This part hangs a lifting frame on its cross shaft. Datum: the shaft's axis, y to the rear, z up.

Behind it stands a heel bar, front face at y 35, top at z 35, underside at z −17 where the push rod passes. The shaft is 25 mm, in a plain bush of 28 outside and 30 long. On each side runs a lift arm; the arms' facing sides are 36 mm apart, and shims and 0.5 mm of play must fit between. Below, the eye of a push rod swings past and comes up to z −23.

The arms pull the shaft forward, away from the bar, with 24 kN, about 6 kN of it vertical. They swing 41° under load some hundreds of times a day. The bores of the left and right piece must line up after the frame is joined. 400 a year.

24 kN on a 25 × 30 bush is 32 MPa, which a lined plain bush carries at this slow swing. The bush's length then gives the thickness: 30 mm plate, leaving 3 mm on each side for shims and play.

I cut it from S355 and weld its back edge, 52 mm tall, to the bar. The 28 mm seat starts as a pilot hole and is line-reamed with its partner after welding, with a 0.6 mm lead-in at both ends for the bush.

The underside is 21 mm below the axis, about 2 above the rod's eye. That leaves 7 mm of steel under the seat, the thinnest place; over the seat there are nearly 16. If the thin side took half the pull, it would see 12,000 / (7 × 30) = 57 MPa. The nose reaches 26 mm ahead of the axis and is well rounded.

The part in CadQuery (millimetres):

```python
"""Cheek."""

import cadquery as cq

SHEET = 6
PLATE = 12
REAR_Y = 515
DECK_Z0 = 280
LIFT = 120
FORK_Z1 = 90
FINGER_GAP = 25  # ISO 13854: the least gap between the housing and the rising bulkhead
HEEL_Y = REAR_Y + FINGER_GAP + PLATE
BULKHEAD_Y = HEEL_Y - PLATE
SHAFT_D = 25
BUSH_WALL = 1.5
SHAFT_SEAT_D = SHAFT_D + 2 * BUSH_WALL
SEAT_LEAD = 0.6
SHAFT_AT = (470, 100)
CHEEK_T, CHEEK_R, CHEEK_UNDER = 30, 26, 21  # each cheek stands between two arms, so the shaft is in double shear: 24 kN give 32 MPa in its bush
BAR_W = 35
BAR_Z1 = DECK_Z0 - LIFT - FINGER_GAP
BAR_Y, NOTCH_Z = BULKHEAD_Y - BAR_W, FORK_Z1 - SHEET - 1


def seat_cutter(d, length):
    """A reamed seat along z from 0, with a lead-in at each end."""
    r = d / 2
    return (
        cq.Workplane("XZ")
        .polyline([(0, 0), (r + SEAT_LEAD, 0), (r, SEAT_LEAD), (r, length - SEAT_LEAD), (r + SEAT_LEAD, length), (0, length)])
        .close()
        .revolve(360, (0, 0), (0, 1))
    )


def make_cheek():
    """It stands on the heel bar's front, right over the push rod. Here x runs to the rear, y up and z through the plate; the shaft's axis is at x 470, y 100."""
    y, z = SHAFT_AT
    top = (y - CHEEK_R, z + CHEEK_R)
    bottom = (y - CHEEK_R, z - CHEEK_UNDER)
    heel = (y + CHEEK_R / 2, z - CHEEK_UNDER)
    cheek = (
        cq.Workplane("XY")
        .polyline([(BAR_Y, NOTCH_Z), (BAR_Y, BAR_Z1), top, bottom, heel])
        .close()
        .extrude(CHEEK_T)
    )
    for corner, radius in ((top, CHEEK_R - 1), (bottom, CHEEK_UNDER + 1), (heel, 20)):
        cheek = cheek.edges(cq.selectors.NearestToPointSelector((*corner, CHEEK_T / 2))).fillet(radius)
    return cheek.cut(seat_cutter(SHAFT_SEAT_D, CHEEK_T).translate((*SHAFT_AT, 0)))


result = make_cheek()
```
